- Seals the removable front plate of a control console against slurry and oily hands.
- Datum: middle of the front.
- Behind it: a flat steel frame, 380 x 320 mm outside with 16 mm corner radii. Its opening is 348 x 288 mm, with corners cut off by 14 mm at 45°. M4 threads at x = ±173, y = ±143.
- Before it: a stainless plate 2 mm thick, 364 x 304 mm, held by four M4 screws at those corners.
- Instruments fill the opening, so nothing may reach into it.
- Indoors, 20 to 30 °C; the plate comes off only for service.
- 40 a year.

The plate presses least midway between its screws. The seal must therefore be soft and thick enough to follow a slight bow. I choose 2 mm NBR sheet, which stands both water and oil.

The four corner screws alone, up to 346 mm apart, cannot seal the middle of the sides. To press the rubber there with only 0.1 N/mm², or 0.8 N per mm of the 8 mm strip, the plate would bow 5 x 0.8 x 346⁴ / (384 x 200 000 x 101) = 7 mm on a long side, even with half its width (I = 152 x 2³ / 12 = 101 mm⁴) helping; the sheet is only 2 mm thick. So ten M3 x 12 screws stand between the corners, and the gasket has 3.2 mm holes for them: at x = 0 and ±86, y = ±148, and at x = ±178, y = ±48. The screws are then at most 96 mm apart, where the same sum gives a bow of 0.04 mm, and the holes leave 2.4 mm of rubber to the opening. I ask the front plate's designer for the same ten 3.2 mm holes, and the frame's designer for blind M3 threads there, 10 mm deep.

It is cut in one piece, without joints that could leak. The opening follows the frame's, so the instruments stay clear. Outside it measures 378 x 318 mm, 1 mm back from the frame's edge. The front plate presses on an 8 mm strip of it all round.

The four 4.5 mm holes lie in the corners, where the slanted cuts leave 6 mm of rubber between hole and opening. Whether the long sides, with the M3 screws between the corners, seal under a jet of water is to be tested.

The model, in OpenSCAD:

```openscad
// Face gasket. The origin is the middle of the front plate's outer face, with z outward; the gasket lies from z = -4 to -2.

$fn = 96;

CLEARANCE = 4.5;  // for M4
CONSOLE_W = 380;
CONSOLE_H = 320;
CONSOLE_R = 16;
CONSOLE_T = 2;
BEZEL_T = 20;
BEZEL_W = 16;
BEZEL_Z = -2 * CONSOLE_T - BEZEL_T;
FACE_SCREWS_X = 173;
FACE_SCREWS_Y = 143;
FACE_SCREWS_LENGTH = 12;
SIDE_CLEARANCE = 3.2;  // for M3
SIDE_SCREWS = [  // between the corners, in the middle of the 8 mm strip under the plate
    [-86, 148], [0, 148], [86, 148], [-86, -148], [0, -148], [86, -148],
    [-178, 48], [178, 48], [-178, -48], [178, -48]
];

module console_sheet(inset, z0, z1) {
    r = CONSOLE_R - inset;
    translate([0, 0, z0])
        linear_extrude(z1 - z0)
            offset(r = r)
                square([CONSOLE_W - 2 * (inset + r), CONSOLE_H - 2 * (inset + r)], center = true);
}

module console_opening(z0, z1) {
    x = CONSOLE_W / 2 - BEZEL_W;
    y = CONSOLE_H / 2 - BEZEL_W;
    c = 14;
    translate([0, 0, z0])
        linear_extrude(z1 - z0)
            polygon([
                [x, y - c], [x - c, y], [c - x, y], [-x, y - c],
                [-x, c - y], [c - x, -y], [x - c, -y], [x, c - y]
            ]);
}

// Clearance holes for the face screws at the corners and the side screws between them.
module clear_holes() {
    for (x = [-FACE_SCREWS_X, FACE_SCREWS_X], y = [-FACE_SCREWS_Y, FACE_SCREWS_Y])
        translate([x, y, -FACE_SCREWS_LENGTH])
            cylinder(d = CLEARANCE, h = FACE_SCREWS_LENGTH);
    for (at = SIDE_SCREWS)
        translate([at[0], at[1], -FACE_SCREWS_LENGTH])
            cylinder(d = SIDE_CLEARANCE, h = FACE_SCREWS_LENGTH);
}

module gasket() {
    difference() {
        console_sheet(1, -2 * CONSOLE_T, -CONSOLE_T);
        console_opening(BEZEL_Z, 0);
        clear_holes();
    }
}

gasket();
```
